Each end of a lift's crankshaft is a square with a crank pushed onto it. One M8 screw in the shaft's end must hold the crank, through this washer, against the bearing behind it.

- The washer lies in a round recess in the crank's outer face, 35 mm across and 5.5 mm deep.
- The square hole in the recess's floor is 26 mm across flats, with R3.5 corners. The shaft ends 0.3 mm below that floor.
- A moving link passes 0.7 mm above the crank's face, so nothing may stand proud, the screw's head included.
- It must come off with a hexagon key.
- 1,200 a year, indoors, lightly greased.

With a link sweeping 0.7 mm above, the screw's head has to disappear into the washer. I make the washer 5.5 mm thick, flush with the crank, and give it a 90 degree countersink 17.9 mm wide for an M8 countersunk socket screw. The cone ends 1 mm above the underside and runs into a 9 mm hole.

At 34 mm outside diameter it drops into the 35 mm recess and bears on the crank 4 mm beyond each flat of the square. Since the shaft ends lower, the screw's pull goes into the crank and not into the shaft's end.

It is turned from C45 bar, countersink included, then tumbled and blackened. The outer edge has a 0.5 mm chamfer on the visible side.

The part in OpenSCAD (millimetres):

```openscad
// End washer. Its screw clamps a crank and a bearing's inner ring against the crankshaft's shoulder.

$fn = 96;

screw = 8;
clear = 9;
lead_in = 0.5;
sink_ratio = 2.24;  // ISO 10642 head, in screw diameters
end_washer = [34, 5.5];

d = end_washer[0];
high = end_washer[1];
r = clear / 2;
sink = sink_ratio * screw / 2;

module washer() {
    rotate_extrude()
        polygon([
            [r, 0],
            [d / 2, 0],
            [d / 2, high - lead_in],
            [d / 2 - lead_in, high],
            [sink, high],
            [r, high - sink + r]
        ]);
}

washer();
```
